On a travelling arm, a drag chain's moving end has to be held above and in front of the place where a bracket can be screwed on. From the top of the arm's beam (z = 0), the beam's middle (x) and the cabinet's face (y, rearward), the beam is 20 mm wide, ends at y = 117, and has two M4 threads at x = ±5, y = 111. The chain's foot must lie at z = 86, with M4 screws at x = 3, y = 72 and 88, and a cable clip's M4 screw at x = -14, y = 69.5. A fixed shelf reaches back to y = 92 at z = 25 to 30, with the chain's lower run on it up to z = 40; hanging leads come back to y = 51. The chain pulls along x with about 5 N. We build 200 a year.

The straight way up from the beam to the chain's foot is blocked by the fixed shelf. So the bracket is a Z: a foot on the beam, a web that rises behind the shelf, and a top that comes forward over it. The web's front face lies at y = 98, 6 mm behind the shelf. The top ends at y = 60, 9 mm short of the hanging leads.

Two bends in 2 mm stainless 304 make this without a weld. The chain pulls along the web's 32 mm width, its stiff direction. At the foot, 5 N × 86 mm over screws 10 mm apart gives only 43 N.

The width runs from x = -22 to 10, which takes in the clip at the left. Sheet of 2 mm holds too little thread for screws that get undone for service, so the three upper holes are cut for M4 clinch nuts.

CAD program (CadQuery, mm):

```python
"""Chain bracket. Here z = 0 is the beam's axis, 15 mm below its top; x and y are as in the brief."""

import cadquery as cq


def pair(middle, pitch):
    return middle - pitch / 2, middle + pitch / 2


CLEAR = {3: 3.4, 4: 4.5, 5: 5.5, 6: 6.6}
CLINCH = {4: (5.4, 7.9), 5: (6.4, 8.7)}  # shank and body of self-clinching nuts
PLATE = 10  # thickness of the track that carries the fixed shelf
BEAM_Z = 216
DECK_TOP = 174
STILE_H = 72
TRACK_Z = DECK_TOP + STILE_H
BEAM_H = 30
CHAIN_R = 28
CHAIN_FOOT_L = 14
CHAIN_Y = 80
CHAIN_SCREW_YS = pair(CHAIN_Y, 16)
LEDGE_T = 5
LEDGE_TOP = TRACK_Z + PLATE + LEDGE_T
MAST_XS, MAST_YS, MAST_T, MAST_TOP = (-22, 10), (60, 99, 117), 2, LEDGE_TOP + 2 * CHAIN_R - BEAM_Z  # the chain bracket on the arm
MAST_SCREWS = [(x, 111) for x in pair(0, 10)]
CLIP_NECK = 8
CHAIN_CLIP_D = 5  # strain relief: a clip at each end of the chain squeezes the three leads together
CHAIN_HOLES = [*[(-CHAIN_FOOT_L / 2, y) for y in CHAIN_SCREW_YS], (-24, CHAIN_Y - CLIP_NECK - CHAIN_CLIP_D / 2)]


def bend(y, z):
    """Selects the edge along x at a corner of the folded sheet."""
    return cq.selectors.NearestToPointSelector((sum(MAST_XS) / 2, y, z))


front, web, back = MAST_YS
web_front, web_back = pair(web, MAST_T)
low, top = BEAM_H / 2, MAST_TOP

mast = (
    cq.Workplane("YZ", origin=(MAST_XS[0], 0, 0))
    .polyline([
        (back, low),
        (web_front, low),
        (web_front, top - MAST_T),
        (front, top - MAST_T),
        (front, top),
        (web_back, top),
        (web_back, low + MAST_T),
        (back, low + MAST_T),
    ])
    .close()
    .extrude(MAST_XS[1] - MAST_XS[0])
)

# outside and inside of the two bends
mast = mast.edges(bend(web_front, low) + bend(web_back, top)).fillet(2 * MAST_T)
mast = mast.edges(bend(web_back, low + MAST_T) + bend(web_front, top - MAST_T)).fillet(MAST_T)

screw_holes = (
    cq.Workplane("XY", origin=(0, 0, low))
    .pushPoints(MAST_SCREWS)
    .circle(CLEAR[4] / 2)
    .extrude(MAST_T)
)
chain_holes = (
    cq.Workplane("XY", origin=(MAST_XS[1], 0, MAST_TOP))
    .pushPoints(CHAIN_HOLES)
    .circle(CLINCH[4][0] / 2)
    .extrude(-MAST_T)
)

result = mast.cut(screw_holes).cut(chain_holes)
```
